A plotter's bridge rests at each end on a carriage that runs under a fixed lid, and this part carries the load round that lid. Heights are from the axis's underside, other positions from the carriage's middle. The carriage's wings, 106 long and 100 wide, have their top at 36 mm, with M4 threads at (±27, ±45) and 3 mm dowels standing 5 mm up at (0, ±45). The lid is 80 wide with 4 mm corners, its top at 62. The bridge's adapter lies at 70, with M4 screws at (0 and ±46, ±45) and dowels at (15, 15) and (−15, −15). On the side at −50, a sensor flag needs M2.5 threads at 13 and 21, 41 up, and a cable-chain bracket M3 at 19 and 35, 54 up. If the bridge jams, 2160 N acts along the travel. Annual need: 400, for dry rooms.

The load has to pass over the lid without touching it, so the section is an inverted U. It clears the lid by 0.5 mm at the top and sides, which leaves a 7.5 mm roof and 9.5 mm cheeks within the given height and width. I mill it from 6061 plate in two set-ups and drill the side holes in a jig.

Four M4 screws pass down through the cheeks into the wings. At a jam each would take 540 N in shear if the dowels did nothing. Their heads are sunk 4.5 mm, so the adapter lies flat over them; the counterbores leave 1.25 mm at the outer faces.

Underneath, one wing dowel enters a reamed hole and the other a slot, which sets position and angle without asking for exact spacing. The adapter's six M4 threads also stand over the cheeks, where 9.5 mm of depth is available; the roof alone is too thin for that.

The model, in FreeCAD:

```python
"""Y saddle."""

import math

import FreeCAD as App
import Part
from FreeCAD import Vector

UP = Vector(0, 0, 1)
DOWN = Vector(0, 0, -1)
REAR = Vector(0, 1, 0)
BOTH = (-1, 1)
PITCH = {3: 0.5, 4: 0.7}
CLEARANCE = 4.5
COUNTERBORE = 7.5
DRILL_POINT = 140
SLOT_PLAY, SLOT_TRAVEL = 0.02, 0.3  # the first dowel of a pair stands in a slot: its play across, and each way along

LENGTH = 358  # of the body
HEIGHT = 62
LID_W, LID_SKIRT, LID_CORNER = 80, 25, 4
PLATE_T = 10
SADDLE_L, SADDLE_W = 106, 100
SCREW_SINK, SCREW_Y, SCREW_PLACES = 4.5, 45, (-27, 27)
WING_PIN = 45  # the two dowels between carriage and saddle, from the middle
FLAG_SCREWS, FLAG_AT = 8, 17  # from the saddle's middle
NOW = -9
WING_GAP = 1
ROOF = 8
SADDLE_GAP = 0.5
DOWEL, DOWEL_L = 3, 10
FLAG_RISE = 5
Y_FRONT = 35
Y_MID = Y_FRONT + PLATE_T + LENGTH / 2
BEAM_Y = Y_MID + NOW
ADAPTER_SCREWS = (-46, 0, 46)
SADDLE_PINS = 15
LINK = 20
BEND = 105  # length of chain in the half turn
BRACKET_HOLES = (-6, 10)
BRACKET_SCREW_Z = 54
CHAIN_START = 390  # first pin, along the axis
CHAIN_LOWER = 232.5  # length of the lower run
CHAIN_LINKS = 21


def headings():
    """Each link's slope from the fixed end on."""
    return [180 * min(max(((i + 0.5) * LINK - CHAIN_LOWER) / BEND, 0), 1) for i in range(CHAIN_LINKS)]


Y_LAST_PIN = CHAIN_START - sum(LINK * math.cos(math.radians(a)) for a in headings()) - BEAM_Y  # from the saddle's middle


def drill(core, drilled, p, way):
    """A drilled hole with its pointed end."""
    point = core / 2 / math.tan(math.radians(DRILL_POINT / 2))
    return [Part.makeCylinder(core / 2, drilled, p, way),
            Part.makeCone(core / 2, 0, point, p + way * drilled, way)]


def tapped(size, way, p, depth):
    hole = Part.makeCylinder(size / 2, depth, p, way)
    return hole.multiFuse(drill(size - PITCH[size], depth + 2 * PITCH[size], p, way))


def reamed(d, way, p, depth):
    hole = Part.makeCylinder(d / 2, depth, p, way)
    return hole.multiFuse(drill(d - 0.2, depth + 0.8, p, way))


def slot(p, depth):
    """A dowel's slot, longer along Y, that goes up from p."""
    r, t = (DOWEL + SLOT_PLAY) / 2, SLOT_TRAVEL
    edges = [
        Part.LineSegment(Vector(r, -t, 0), Vector(r, t, 0)).toShape(),
        Part.Arc(Vector(r, t, 0), Vector(0, t + r, 0), Vector(-r, t, 0)).toShape(),
        Part.LineSegment(Vector(-r, t, 0), Vector(-r, -t, 0)).toShape(),
        Part.Arc(Vector(-r, -t, 0), Vector(0, -t - r, 0), Vector(r, -t, 0)).toShape(),
    ]
    hole = Part.Face(Part.Wire(edges)).extrude(UP * depth).translated(p)
    return hole.multiFuse(drill(DOWEL - 0.2, depth + 0.8, p, UP))


wing_top = HEIGHT - LID_SKIRT - WING_GAP
roof = HEIGHT + ROOF
side = SADDLE_W / 2
gap = LID_W / 2 + SADDLE_GAP
ceiling = HEIGHT + SADDLE_GAP

# Body, with the room for the lid
body = Part.makeBox(SADDLE_L, SADDLE_W, roof - wing_top, Vector(-SADDLE_L / 2, -side, wing_top))
room = Part.makeBox(SADDLE_L, 2 * gap, ceiling - wing_top, Vector(-SADDLE_L / 2, -gap, wing_top))
corners = [e for e in room.Edges
           if abs(e.CenterOfMass.z - ceiling) < 0.01 and abs(e.CenterOfMass.x) < 0.01]
body = body.cut(room.makeFillet(LID_CORNER, corners))

holes = []

# Carriage screws
for x in SCREW_PLACES:
    for s in BOTH:
        p = Vector(x, s * SCREW_Y, roof)
        holes.append(Part.makeCylinder(CLEARANCE / 2, roof - wing_top, p, DOWN).fuse(
            Part.makeCylinder(COUNTERBORE / 2, SCREW_SINK, p, DOWN)))

# Flag
for s in BOTH:
    p = Vector(FLAG_AT + s * FLAG_SCREWS / 2, -side, wing_top + FLAG_RISE)
    holes.append(Part.makeCylinder(2.5 / 2, side - gap, p, REAR))

# Wings: the hole places the piece, and the slot, which points at it, sets its angle
holes.append(slot(Vector(0, -WING_PIN, wing_top), DOWEL_L / 2 + 0.5))
holes.append(reamed(DOWEL, UP, Vector(0, WING_PIN, wing_top), DOWEL_L / 2 + 0.5))

# Dowels
for s in BOTH:
    holes.append(reamed(DOWEL, DOWN, Vector(s * SADDLE_PINS, s * SADDLE_PINS, roof), DOWEL_L / 2))

# Adapter
for x in ADAPTER_SCREWS:
    for s in BOTH:
        holes.append(tapped(4, DOWN, Vector(x, s * SCREW_Y, roof), 9.5))

# Chain
for x in BRACKET_HOLES:
    holes.append(tapped(3, REAR, Vector(Y_LAST_PIN + x, -side, BRACKET_SCREW_Z), 6))

for hole in holes:
    body = body.cut(hole)

result = body.removeSplitter()
Part.show(result)
```
